- The thumb slide that turns a cordless router on and off.
- Datum: centre of the housing's window, at the wall's inner face; z outward.
- Wall 2.8 mm thick. Window 18.5 mm across the slide and 22.5 mm along it.
- Two rails inside the wall, 21.2 mm apart, guide the slide.
- The electrical switch lies on a board below. Its knob is 3 x 3 mm with its top at z −3.2; the switch's body starts at z −8.2.
- Stroke: 4 mm, 2 mm each way from the middle. The switch has its own 6 N detent.
- The window's ends must stop a hard push, not the switch.
- Keep sawdust out of the window at both ends of the stroke.
- The board is fitted after the slider, without a view of the knob.
- 50,000 a year.

Dust decides the overall form: a thumb piece in the window on a wider plate behind the wall. The plate is 20.3 x 29.7 mm and still overlaps the window by 1.7 mm at either end of the stroke. The thumb piece is 18.7 mm long, so the wall stops it 0.1 mm short of the full stroke at either end. At 18.3 mm it would reach the window's end only 0.1 mm past the full stroke, and a fork with 0.1 mm of play a side would just use that up. With any error in the board's place, the switch would then take a hard push before the wall did.

The fork's play is therefore about 0.3 mm a side. When the wall stops the slide, the knob is still 0.4 mm from its own end, and the play lets the detent draw it home. The board can lie 0.4 mm out of place before the switch takes a hard push, and nearly 0.2 mm before the fork keeps the knob from its end.

The thumb rests in a dish between two raised ends, which stand 2.0 and 1.4 mm above the wall. Three small ribs add hold.

Underneath, a fork of two 1.9 mm prongs straddles the knob with about 0.6 mm of play in all. It ends 0.2 mm above the switch's body. Its mouth widens to 4.8 mm, so it finds the knob blind if the two are within 0.9 mm of each other. Slide and knob must therefore be pushed to the same end of the stroke before the board goes in.

Acetal slides on the nylon housing without grease, which would collect dust. It is injection moulded, and the thumb piece is cored from below. That leaves 1.8 to 2.0 mm under the dish, but the raised ends are still about 3.7 and 3.4 mm thick and are likely to sink. Before the mould is cut, the core must rise into both ends, to leave 1.8 mm there too. The model below doesn't have this change yet: its core doesn't rise into the ends.

CAD program (CadQuery, mm):

```python
"""Switch slider. Its origin lies in the wall's inner face."""

import cadquery as cq

WINDOW = (18.5, 22.5)
SWITCH_STROKE = 4


def raised(z, w, h, depth, draft, rows=(0,)):
    """Rectangles raised from a level, or sunk under it; they narrow by the draft."""
    return (
        cq.Workplane("XY", origin=(0, 0, z))
        .pushPoints([(0, u) for u in rows])
        .rect(w, h)
        .extrude(depth, taper=draft)
    )


w, half = WINDOW[0] - 0.6, (WINDOW[1] - SWITCH_STROKE) / 2 + 0.1  # the wall stops it 0.1 short of the switch's end
scoop = [(-half, -0.2), (-half + 0.1, 4.6), (-half + 1.8, 4.8), (-half + 4.5, 2.2), (half - 4, 2), (half - 1.8, 4.2), (half - 0.1, 4.2), (half, -0.2)]

grip = (
    cq.Workplane("YZ")
    .polyline(scoop)
    .close()
    .extrude(w, both=True)
    .intersect(raised(-0.2, w, 30, 6, 1))
)

result = (
    raised(-1.7, w + 2.4, 2 * half + 11, 1.5, 1)
    .union(grip)
    .union(raised(2, w - 6, 1.6, 0.7, 25, rows=(-2.5, 0.3, 3.1)))
    .cut(raised(-1.7, w - 3.6, 2 * half - 3.6, 1.9, 2))
    .union(raised(0.2, 7, 1.9, -8.2, 0.6, rows=(-2.7, 2.7)))  # fork, with 0.3 of play a side
    .cut(raised(-8, 12, 4.8, 1.6, 35))  # its lead-in
)
```
